A small robot is stuck to an appliance and presses a button beside itself. This piece joins its case to the adhesive tape. Datum: centre of the tape's upper face, x toward the rear, sizes in mm.
- The case is 32 square with edges of radius 2.5. Its underside lies 2 above the datum at x = -14 and rises 0.5° toward the rear.
- Thread-forming screws go up into the case: 1.7 x 8, head 3.2, at (-7.3, ±9.5); 1.4 x 5, head 2.6, at (10.8, ±6.5). No head may touch the tape.
- The case's floor is 1.5 thick, with locating holes of 2.2 at (9.5, ±9.5).
- The appliance offers a flat patch of 30 x 30.
- A press lifts the case with up to 20 N at x = -23.6.
- Dry rooms, -10 to 45 °C.
- 100,000 a year.

The lift acts well ahead of the plate, so it levers on the front screws. About the plate's rear edge they carry 20 x (23.6 + 13.5) / 20.8 = 36 N, or 18 N each, and the larger screws are there.

For the tape, area and length count. The plate is 27 mm square, the whole flat that the case's rounded edges leave, and fits the 30 mm patch. It is 2 mm thick at the front, and its top slopes by 0.5° so that it lies flat against the case. Countersinks keep the heads just clear of the tape.

Two pegs of 2 mm enter the locating holes. They stand 1.3 mm high and so stay within the 1.5 mm floor.

I mould it in ABS. The gate is in a dimple 0.4 mm deep on the underside, so its stub can't hold the tape off and the tape hides it.

The model, in OpenSCAD:

```openscad
// Base plate. Built on z = 0; its top follows the draft of the shell's underside.

$fn = 96;

EDGE_R = 2.5;
STAND = 3;  // underside of the cube above the appliance
SEAM_X = -14;  // between front panel and shell
DRAFT = 0.5;  // on deep walls along a mould's pull
LEAD_IN = 0.3;  // chamfers that guide a piece home
PLAY = 0.1;  // a side, between moulded pieces
BASE = 27;
TAPER = 1;  // on the plate's sides
TAPE_T = 1;
BASE_SCREWS = [[-7.3, -9.5], [-7.3, 9.5]];  // [x, y]
REAR_SCREWS = [[10.8, -6.5], [10.8, 6.5]];  // [x, y]
BASE_PEGS = [[9.5, -9.5], [9.5, 9.5]];  // [x, y]
BASE_PEG = [2, 1.3];  // diameter, height
BASE_GATE_AT = [0, 3];  // [x, y]
GATE_WELL = [1.8, 0.4];  // diameter, depth; it keeps a gate's stub under the face
SCREW_D = 1.7;
BASE_SCREW = [SCREW_D, 8, 3.2];  // thread, length, countersunk head
SMALL_SCREW = [1.4, 5, 2.6];  // likewise
CLEARANCE = 0.4;  // on the diameter of a screw
eps = 0.01;

// The hole for a screw's head and shank, up from z = 0; the head lies a little under the face.
module countersunk(size, depth) {
    d = size[0];
    head = size[2];
    translate([0, 0, -eps]) {
        cylinder(d = d + CLEARANCE, h = depth + eps);
        cylinder(r1 = head / 2 + PLAY + eps, r2 = d / 2, h = (head - d) / 2 + PLAY + eps);
    }
}

// A dimple down from z = 0, in whose floor a point gate lies.
module gate_well() {
    d = GATE_WELL[0];
    depth = GATE_WELL[1];
    translate([0, 0, -depth])
        cylinder(r1 = d / 2 - 0.1, r2 = d / 2 + 0.1 * eps / depth, h = depth + eps);
}

module plate() {
    corner = BASE / 2 - EDGE_R;
    difference() {
        hull()
            for (x = [-corner, corner], y = [-corner, corner])
                translate([x, y, 0])
                    cylinder(r1 = EDGE_R, r2 = EDGE_R - STAND * tan(TAPER), h = STAND);
        // everything above the sloping top
        translate([SEAM_X, 0, STAND - TAPE_T])
            rotate([0, -DRAFT, 0])
                translate([-1, -BASE, 0])
                    cube([2 * BASE, 2 * BASE, STAND]);
    }
}

module peg() {
    h = STAND - TAPE_T + 0.2 + BASE_PEG[1];
    hull() {
        cylinder(d = BASE_PEG[0], h = h - LEAD_IN);
        cylinder(d = BASE_PEG[0] - 2 * LEAD_IN, h = h);
    }
}

difference() {
    union() {
        plate();
        for (p = BASE_PEGS) translate(p) peg();
    }
    for (p = BASE_SCREWS) translate(p) countersunk(BASE_SCREW, STAND);
    for (p = REAR_SCREWS) translate(p) countersunk(SMALL_SCREW, STAND);
    translate(BASE_GATE_AT) rotate([180, 0, 0]) gate_well();
}
```
